This frame carries a centrifuge rotor's swinging buckets; heights are from the foot of the sleeve beneath it, 10 mm below the frame's own. Four buckets, 73 mm wide radially and reaching 77 mm below their pivots, hang 90° apart on axes 72 mm from the spin axis and 90 mm up, each by two open-bottomed 16 mm grooves lying 26.2 to 34.6 mm either side of its middle, which pull outward with 5.1 kN apiece, while tube caps sweep 59.9 mm about the pivot. From below come a sleeve (35.03 mm spigot, flange face at 10 mm, four M4 screws on a 22.5 mm radius, tips at 16.5 mm), a drive head 33 mm across and 41 mm high, and two pointed 4 mm pins, 18 mm apart and 46 mm high, at any angle; from above, an M14 × 1.5 handle seated at 78 mm, with a 14.44 × 4 mm pilot and its end at 57 mm, and an 11.1 mm rod on the axis; 2,000 a year, autoclaved.

Eight pulls of 5.1 kN decide the shape. Four ribbed arms rise from the hub to heads of 87.5 mm radius. Behind a pivot the head is only √(87.5² − 72²) − 38 = 11.7 mm deep, too little for a screwed pin, so the trunnions are part of the yoke. They are 15.8 mm in diameter, with 5.5 mm root radii that run on into the head on the side in tension. Nominal bending at the head is 5,100 × 8.1 / 526 = 79 MPa; the local peak is higher and needs a test.

Stainless 420 at 30 HRC yields at 750 MPa. Drop forging avoids cutting away most of a solid round. It asks for 3.2° of draft and a space under the arms that widens downward.

The hub gets a 35 mm bore up to 42 mm. Ten 4.2 mm holes in its ceiling have 6 mm funnels at 5.6 mm pitch, so a pin finds no flat between them.

The part in FreeCAD (millimetres):

```python
"""Yoke."""

import FreeCAD as App
import Part
from FreeCAD import Vector
from math import cos, radians, sin, sqrt, tan

places, first_place = 4, 45
pivot_r = 72
pivot_z = 90
draft, edge_r, forge_stock = 3.2, 1.5, 1.5
foot_z, foot_d, hub_taper = 10, 55.5, 10
neck_z, neck_d = 78, 21  # a die can't form the waist, so the knob is screwed in at this height
arm_w, arm_z = 14, 70  # the arm's width at that height
hub_blend, flank_blend = 7.5, 12
recess_x, recess_blend, recess_draft = 54.5, 12, 4  # behind the bucket's lugs
head_r, head_z, flank_y = 87.5, 99, 38
rib_h, rib_draft, rib_blend = 20, 5, 2
rib_rows = [(7, 72, 7), (17, 72, 6), (27, 73.8, 5), (38, 77.5, 6.5), (50, 82, 7), (62, 86.5, 7), (74, 91, 6.5)]  # (r, z, width) of its crest; slim where the tubes' caps pass
floor_line = [(68, 89.5, 20), (38, 58.5, 28), (12.3, 58.5, 14)]  # (r, z, radius) of the arm's top, beside the rib
keel_line = [(21, 0), (42, 32, 30), (75, 70.5, 15)]  # and of its underside
collar_d, root_r, root_y, root_angle = 17.5, 5.5, 37.5, 8
root_w, root_tilt, root_reach = 17, 30, 13.5  # on the side that is pulled, the root's round runs on into the head's flank
pin_d, pin_y, pin_edge = 15.8, 26.5, 1  # inside the bucket's groove
dimple_r, dimple_d, dimple_step, dimple_depth, balance_depth = 80.5, 5.5, 13, 0.7, 1.8  # balancing leaves each its own depth
spot_step, spot_depth = 8, 0.2
cavity_d, cavity_z, cavity_chamfer, passage_d = 35, 42, 0.8, 11.5
drive_count, drive_hole_d, drive_hole_r, drive_hole_depth, funnel_d, funnel_angle = 10, 4.2, 9, 7, 6, 60
screw_d = 4
screw_r = 22.5
screw_tap = 9
neck_thread = 14
neck_tap = 24
pilot_d = 14.5
pilot_l = 4
pilot_chamfer = 0.5
ORIGIN = Vector(0, 0, 0)
X, Y, Z = Vector(1, 0, 0), Vector(0, 1, 0), Vector(0, 0, 1)


def slope(angle):
    return tan(radians(angle))


def polar(r, angle):
    return r * cos(radians(angle)), r * sin(radians(angle))


def rounded(*corners):
    """A closed outline in the XZ plane, through corners (x, z) or (x, z, radius)."""
    points = [Vector(c[0], 0, c[1]) for c in corners]
    count = len(points)
    stops = []
    for i, corner in enumerate(corners):
        p = points[i]
        if len(corner) == 2:
            stops.append((p,))
            continue
        radius = corner[2]
        back = (points[i - 1] - p).normalize()
        ahead = (points[(i + 1) % count] - p).normalize()
        half = back.getAngle(ahead) / 2
        reach = radius / tan(half)
        middle = p + (back + ahead).normalize() * (radius / sin(half) - radius)
        stops.append((p + back * reach, middle, p + ahead * reach))
    edges = []
    for i, stop in enumerate(stops):
        if len(stop) == 3:
            edges.append(Part.Arc(*stop).toShape())
        edges.append(Part.LineSegment(stop[-1], stops[(i + 1) % count][0]).toShape())
    return Part.Wire(edges)


def across(x, *corners):
    """An outline of (y, z) corners, square to X."""
    return rounded(*corners).rotated(ORIGIN, Z, 90).translated(Vector(x, 0, 0))


def turned(*corners):
    """An outline of (r, z) corners, revolved about Z."""
    return Part.Face(rounded(*corners)).revolve(ORIGIN, Z, 360)


def drilled(d, depth):
    """A drill's hole from z = 0 down to its point."""
    return turned((0, 0), (d / 2, 0), (d / 2, d / 2 * slope(31) - depth), (0, -depth))


def around(shape, start=0):
    """One copy of the shape for each place."""
    return [shape.rotated(ORIGIN, Z, start + 360 / places * k) for k in range(places)]


def beyond(point, normal):
    """A large block on the normal's side of a plane."""
    block = Part.makeBox(400, 400, 400, Vector(-200, -200, 0))
    return block.transformed(App.Placement(point, App.Rotation(Z, normal)).toMatrix())


def steep_edges(room):
    """The edges that run up a room's walls, sorted along X."""
    return sorted((e for e in room.Edges if e.BoundBox.ZLength > pivot_z / 2), key=lambda e: e.CenterOfMass.x)


def new_edges(shape, *parts):
    """The shape's edges that don't lie on an edge of its parts."""
    old = Part.Compound([e for part in parts for e in part.Edges])
    found = []
    for e in shape.Edges:
        middle = Part.Vertex(e.valueAt((e.FirstParameter + e.LastParameter) / 2))
        if old.distToShape(middle)[0] > 0.001:
            found.append(e)
    return found


stock_z, parting_z, clear_r = foot_z - forge_stock, pivot_z + 0.5, 180
topside = [(head_r + (pivot_z - stock_z) * slope(draft), stock_z), (head_r - (head_z - pivot_z) * slope(draft), head_z, 4), (75.5, head_z, 2.5), *floor_line, (neck_d / 2 - 0.1, neck_z + forge_stock)]
underside = [*keel_line, (head_r - 6 * slope(draft), pivot_z - 6, 2), (head_r + 0.5 * slope(draft), parting_z)]
trunnions = [
    App.Placement(ORIGIN, App.Rotation(Z, 360 / places * k))
    * App.Placement(Vector(pivot_r, 0, pivot_z), App.Rotation(Y, -root_tilt) * App.Rotation(X, side))
    for k in range(places) for side in (-90, 90)
]
arms = [first_place + 360 / places * k for k in range(places)]
balance_holes = [polar(dimple_r, arm) for arm in arms]
dimples = [polar(dimple_r, arm + side * dimple_step) for arm in arms for side in (-1, 1)]
spots = [polar(dimple_r, arm + side * spot_step) for arm in arms[1::2] for side in (-1, 1)]
screws = [polar(screw_r, arm) for arm in arms]
drive_holes = [polar(drive_hole_r, 360 / drive_count * k) for k in range(drive_count)]
funnel_h = (funnel_d - drive_hole_d) / 2 / slope(funnel_angle / 2)


def skirt():
    """The room under the arms and heads."""
    return turned(*underside, (clear_r, parting_z), (clear_r, 0))


def recess():
    """The room under a bay's trunnions; it widens downward."""
    high_y = flank_y - 0.5 * slope(draft)
    low_y = high_y + parting_z * slope(recess_draft)
    outline = across(recess_x - 15, (low_y, 0), (high_y, parting_z), (-high_y, parting_z), (-low_y, 0))
    room = Part.Face(outline).extrude(Vector(head_r - recess_x + 25, 0, 0))
    for side in (1, -1):
        room = room.common(beyond(Vector(recess_x, -side * high_y, parting_z), Vector(1, side, -sqrt(2) * slope(recess_draft))))
    return room.makeFillet(recess_blend, steep_edges(room)[2:4])


def bay():
    """The room for one bucket, between two arms; it widens upward."""
    high = head_z + 3
    low_y, high_y = (flank_y + (z - pivot_z) * slope(draft) for z in (0, high))
    outline = across(0, (low_y, 0), (high_y, high), (-high_y, high), (-low_y, 0))
    room = Part.Face(outline).extrude(Vector(head_r + 10, 0, 0))
    for side in (1, -1):
        room = room.common(beyond(Vector(arm_w / sqrt(2), 0, arm_z), Vector(1, side, sqrt(2) * slope(draft))))
    low_r, high_r = (foot_d / 2 + (foot_z - z) * slope(hub_taper) for z in (0, high))
    room = room.cut(Part.makeCone(low_r, high_r, high).rotated(ORIGIN, Z, 180))  # its seam stays clear of the room
    for pair, radius in ((slice(2, 4), flank_blend), (slice(2), hub_blend)):
        room = room.makeFillet(radius, steep_edges(room)[pair])
    return room


def rib():
    """The round-topped rib along an arm; it runs out into the neck and the head."""
    rows = []
    for r, z, w in rib_rows:
        foot, top_r = w / 2 + rib_h * slope(rib_draft), w / 2 - 0.2
        rows.append(across(r, (foot, z - rib_h), (w / 2, z, top_r), (-w / 2, z, top_r), (-foot, z - rib_h)))
    return Part.makeLoft(rows, True, False, False, 8)


def cross():
    """Hub, arms, ribs and heads as seen from above, drafted all the way down."""
    stock = turned((0, stock_z), *topside, (0, neck_z + forge_stock))
    rooms = around(bay())
    body = stock.cut(rooms)
    body = body.makeFillet(edge_r, [e for e in new_edges(body, stock, *rooms) if e.CenterOfMass.z > foot_z])
    ribs = around(rib(), first_place)
    ribbed = body.fuse(ribs)
    return ribbed.makeFillet(rib_blend, new_edges(ribbed, body, *ribs))


def trunnion():
    """Along Z from the middle of its bay: the pin and its round root, which is trimmed to the collar except toward -X."""
    outline = [(0, pin_y), (pin_d / 2, pin_y, pin_edge), (pin_d / 2, root_y, root_r), (root_reach, root_y + (root_reach - pin_d / 2) * slope(root_angle))]
    collar = turned((0, 0), (collar_d / 2, 0), (collar_d / 2, flank_y + 0.7, 2), (collar_d / 2 - 4, flank_y + 4), (0, flank_y + 4))
    root = Part.makeBox(2 * collar_d, root_w, flank_y + 3, Vector(-2 * collar_d, -root_w / 2, 0))
    return collar.fuse(root).removeSplitter().common(turned(*outline, (collar_d / 2, flank_y + 5), (0, flank_y + 5)))


hollow, pin = recess(), trunnion()
balance_hole = drilled(dimple_d, balance_depth)
funnel = Part.makeCone(funnel_d / 2, drive_hole_d / 2, funnel_h, ORIGIN, -Z)
drive_hole = drilled(drive_hole_d, drive_hole_depth).fuse(funnel).removeSplitter().rotated(ORIGIN, X, 180)
bore = turned(
    (0, foot_z),
    (cavity_d / 2 + cavity_chamfer, foot_z),
    (cavity_d / 2, foot_z + cavity_chamfer),
    (cavity_d / 2, cavity_z),
    (passage_d / 2, cavity_z),
    (passage_d / 2, neck_z - neck_tap),
    (neck_thread / 2, neck_z - neck_tap),
    (neck_thread / 2, neck_z - pilot_l - 1),
    (pilot_d / 2, neck_z - pilot_l - 1),
    (pilot_d / 2, neck_z - pilot_chamfer),
    (pilot_d / 2 + pilot_chamfer, neck_z),
    (0, neck_z),
)

yoke = cross()
yoke = yoke.cut(Part.makeCylinder(clear_r, foot_z))
yoke = yoke.cut(skirt())
yoke = yoke.cut(around(hollow))
yoke = yoke.fuse([pin.transformed(place.toMatrix()) for place in trunnions]).removeSplitter()
yoke = yoke.cut(Part.makeCylinder(neck_d, 2 * forge_stock, Vector(0, 0, neck_z)))
yoke = yoke.cut(bore)
yoke = yoke.cut([Part.makeCylinder(screw_d / 2, screw_tap, Vector(x, y, foot_z)) for x, y in screws])
yoke = yoke.cut([drive_hole.translated(Vector(x, y, cavity_z)) for x, y in drive_holes])
yoke = yoke.cut([balance_hole.translated(Vector(x, y, head_z)) for x, y in balance_holes])
yoke = yoke.cut([Part.makeCylinder(dimple_d / 2, dimple_depth, Vector(x, y, head_z), -Z) for x, y in dimples])
yoke = yoke.cut([Part.makeCylinder(dimple_d / 2, spot_depth, Vector(x, y, head_z), -Z) for x, y in spots])

result = yoke
Part.show(result)
```
